- Handle for the pin that locks a drone's removable wing. A gloved hand pushes it in and pulls it out, without tools.
- Datum: the rear face of the lock bar, on the pin's axis; distances run backwards from it.
- Pin: 2 mm wire with a head 3.2 mm across and 1.2 mm thick, its end at 30 mm.
- The knob must stop on the bar's face.
- Two spring jaws on the bar reach back 12 mm, one each side. They stand 5.4 mm apart, but their tips close to 4.2 mm between 9.7 and 10.4 mm. They must hold the knob whichever way it is turned.
- The wing's skin lies 5.9 mm above the axis at the bar, and 7 mm at 30 mm.
- The wing puts no load along the pin; vibration does.
- 600 a year.

Because the knob may be turned any way, it is a body of revolution. Its front is 5 mm across and runs between the jaws. Behind it, from 9.7 to 12.6 mm, is a neck of 4 mm where the jaw tips close. To pass the 5 mm part, each tip springs out by 0.4 mm. The shoulder is sloped, so a firm pull opens the jaws again.

Behind the jaws the knob widens to 8 mm, narrows to 6 mm for the fingers and ends in a 9 mm rim. The rim's radius of 4.5 mm stays under the skin, 7 mm away there.

The wire runs in a 2.1 mm bore and is glued. Its head sits in a recess 3.6 mm across and 1.2 mm deep at the rear. When the knob is pulled, it bears on that head, so the glue doesn't carry the pull.

Nylon slides well past the jaws, and powder printing needs no tool for this small piece.

The part in CadQuery (millimetres):

```python
"""Lock knob."""

import cadquery as cq

LOCK_PIN_D = 2
LOCK_PIN_HEAD = (3.2, 1.2)
KNOB = [(1.9, 0), (2.5, 1.2), (2.5, 9), (2, 9.7), (2, 12.6), (4, 14), (3, 19), (3, 24), (4.5, 28), (4.5, 30)]
KNOB_LENGTH = KNOB[-1][1]

bore, seat, depth = LOCK_PIN_D / 2 + 0.05, LOCK_PIN_HEAD[0] / 2 + 0.2, KNOB_LENGTH - LOCK_PIN_HEAD[1]

result = (
    cq.Workplane("XZ")
    .polyline([(bore, 0), *KNOB, (seat, KNOB_LENGTH), (seat, depth), (bore, depth)])
    .close()
    .revolve(360, (0, 0, 0), (0, 1, 0))
)
```
